Please design the link between a post and a body pad. The post is a 40 mm square steel tube with 3 mm walls and corners rounded to 6 mm, upright. Its front face is the datum. The pad is carried by a steel back plate, 104 wide × 80 high × 5 mm. The middle of that plate's rear face must lie 129 mm in front of the post, level with your link's root, and the plate must face the user and 35 degrees upward.

Users lean on the pad with 500 N, pushing horizontally toward the post. They may do it at the pad's upper edge, 92 mm above the root's centreline. It's used indoors and gets sweat and cleaner on it. One per machine, 300 a year.

A single piece of 40 × 40 × 3 mm box tube in S235 spans the gap. One end is square and butts on the post's face, which has the same width. The post's rounded corners leave only 28 mm of that face flat, so the tube's side walls stand off it, by 0.8 mm at their inner edge and more toward the outside. The weld must fill these two grooves over their full height. The other end is mitred at 35°, so the cut itself sets the pad's angle and no wedge or bent bracket is needed. The tube measures 129 mm along its centreline, 115 along the top and 143 along the bottom.

The mitre also lengthens the joint with the plate to about 49 mm in height. Both ends are welded, which closes the tube against sweat, and the assembly is powder-coated.

With 500 N at the pad's upper edge, the moment is 500 × 92 = 46 N·m. The section modulus is about 4,660 mm³, giving 10 MPa. A lighter tube would carry that; this one matches the post's width.

CAD program (OpenSCAD, mm):

```openscad
// Pad arm.

$fn = 96;

CARRIAGE_TUBE = [40, 80, 3, 6];
POST_TUBE = [40, 40, 3, 6];
GUIDE_Y = -195;
CARRIAGE_FRONT = GUIDE_Y - CARRIAGE_TUBE[0] / 2;
PAD_Y = -344;
PAD_TILT = 35;

length = CARRIAGE_FRONT - PAD_Y;

module rounded_rect(w, h, r) {
    offset(r = r)
        square([w - 2 * r, h - 2 * r], center = true);
}

// Square tube from the XZ plane towards -y; section is [w, h, wall, r].
module box_tube(section, length) {
    w = section[0];
    h = section[1];
    wall = section[2];
    r = section[3];

    rotate([90, 0, 0])
        linear_extrude(height = length)
            difference() {
                rounded_rect(w, h, r);
                rounded_rect(w - 2 * wall, h - 2 * wall, r - wall);
            }
}

module beyond_pad() {
    translate([0, -length, 0])
        rotate([90 - PAD_TILT, 0, 0])
            translate([-2 * POST_TUBE[0], -2 * POST_TUBE[1], 0])
                cube([4 * POST_TUBE[0], 4 * POST_TUBE[1], 4 * POST_TUBE[1]]);
}

difference() {
    box_tube(POST_TUBE, length + POST_TUBE[1]);
    beyond_pad();
}
```
